Design the sheet for a servo motor's stator stack, 20 mm long. The motor has ten poles and turns at 3,000 rpm, so the iron sees 250 Hz. Peak torque is 4.8 N m.

All positions are from the shaft axis. The rotor is 57 mm across and needs 0.5 mm of air. The stack is shrunk into an aluminium bore of 98 H7 and must grip up to about 120 °C at nominal size; epoxy helps beyond that. Twelve coils, one to a tooth, have 80 turns of wire, 0.63 mm over the enamel. They are wound by a needle that needs 2.5 mm between slot papers 0.25 mm thick. End insulators locate by two 2 mm pegs at radius 44.6, at 0° and 180°. A 2 mm screw dog points inward at 270°, its tip at radius 47.7.

We build 6,000 motors a year.

At 250 Hz the iron must be thin to limit eddy losses. I use M400-50A strip, 0.5 mm thick, coated with bonding varnish, and 40 sheets make the 20 mm. A progressive die suits 240,000 a year.

The bore is 58 mm for the air gap. The rim is 98.1 mm: aluminium outgrows iron by about 0.1 mm on this diameter over 100 K, so the nominal fit grips to about 120 °C.

Twelve teeth are 8 mm wide. The slot mouths are 3 mm, which leaves the needle 2.5 mm between two papers. Behind each slot the yoke is still about 5.6 mm thick. It carries half a tooth's flux, for which 4 mm would match the tooth.

Two 2.2 mm holes take the insulators' pegs. A notch 2.1 mm wide, with its floor at radius 47.4, clears the screw's dog by 0.3 mm. Four small notches in the rim line up the sheets in the stacking fixture. All of these lie behind teeth, where the yoke is deepest.

The part in CadQuery (millimetres):

```python
"""Lamination."""

import math
import cadquery as cq

STATOR_BORE = 98
TEETH = 12
SHEET_T = 0.5
STATOR_D, AIR_BORE = STATOR_BORE + 0.1, 58  # shrunk in and bonded: the fit grips to 120 C, and the epoxy holds stack and housing together beyond
TOOTH_W, SHOE_R, YOKE_R, SLOT_MOUTH, SLOT_CORNER = 8, 30.5, 42, 3, 0.25
NOTCHES, NOTCH_R = 4, 1  # line the sheets up in the stacking fixture
LOCK_W = 2.1
LOCK_FLOOR = 47.4
PEG_R = 44.6
PEG_HOLE = 2.2


def tan(degrees):
    return math.tan(math.radians(degrees))


def polar(r, degrees):
    return r * math.cos(math.radians(degrees)), r * math.sin(math.radians(degrees))


def ring_of(r, count, first=0):
    return [polar(r, first + 360 * k / count) for k in range(count)]


HALF_PITCH = 180 / TEETH
PEGS = ring_of(PEG_R, 2)


def mouth_edge(r, gap=SLOT_MOUTH):
    """Half the width, at r along a tooth, that leaves this gap to the next tooth."""
    return r * tan(HALF_PITCH) - gap / 2 / math.cos(math.radians(HALF_PITCH))


def slot_wall(inset, gap=SLOT_MOUTH):
    """The wall of the slot that lies on +x, from one lip of its mouth round to the other."""
    shoe, yoke, flank = SHOE_R + inset, YOKE_R - inset, TOOTH_W / 2 + inset
    tooth = cq.Plane(origin=(0, 0, 0), xDir=(*polar(1, -HALF_PITCH), 0), normal=(0, 0, 1))
    side = [tooth.toWorldCoords(p).toTuple()[:2] for p in ((shoe, mouth_edge(shoe, gap)), (shoe, flank), (yoke, flank))]
    return [*side, (yoke / math.cos(math.radians(HALF_PITCH)), 0), *[(x, -y) for x, y in reversed(side)]]


def slot_outline():
    return [(AIR_BORE / 2 - 2, -SLOT_MOUTH / 2), *slot_wall(0), (AIR_BORE / 2 - 2, SLOT_MOUTH / 2)]


def lock_notch():
    rim = STATOR_BORE / 2 + 1
    return [(-LOCK_W / 2, -rim), (LOCK_W / 2, -rim), (LOCK_W / 2, -LOCK_FLOOR), (-LOCK_W / 2, -LOCK_FLOOR)]


notch = cq.Workplane("XY").polyline(lock_notch()).close().extrude(SHEET_T).edges("|Z").fillet(SLOT_CORNER)
slot = cq.Workplane("XY").polyline(slot_outline()).close().extrude(SHEET_T).edges("|Z").fillet(SLOT_CORNER)

lamination = cq.Workplane("XY").circle(STATOR_D / 2).circle(AIR_BORE / 2).extrude(SHEET_T)
for k in range(TEETH):
    lamination = lamination.cut(slot.rotate((0, 0, 0), (0, 0, 1), (2 * k + 1) * HALF_PITCH))
lamination = (
    lamination
    .pushPoints(ring_of(STATOR_BORE / 2, NOTCHES, 2 * HALF_PITCH)).circle(NOTCH_R).cutBlind(SHEET_T)
    .cut(notch)
    .pushPoints(PEGS).circle(PEG_HOLE / 2).cutBlind(SHEET_T)
)

result = lamination
```
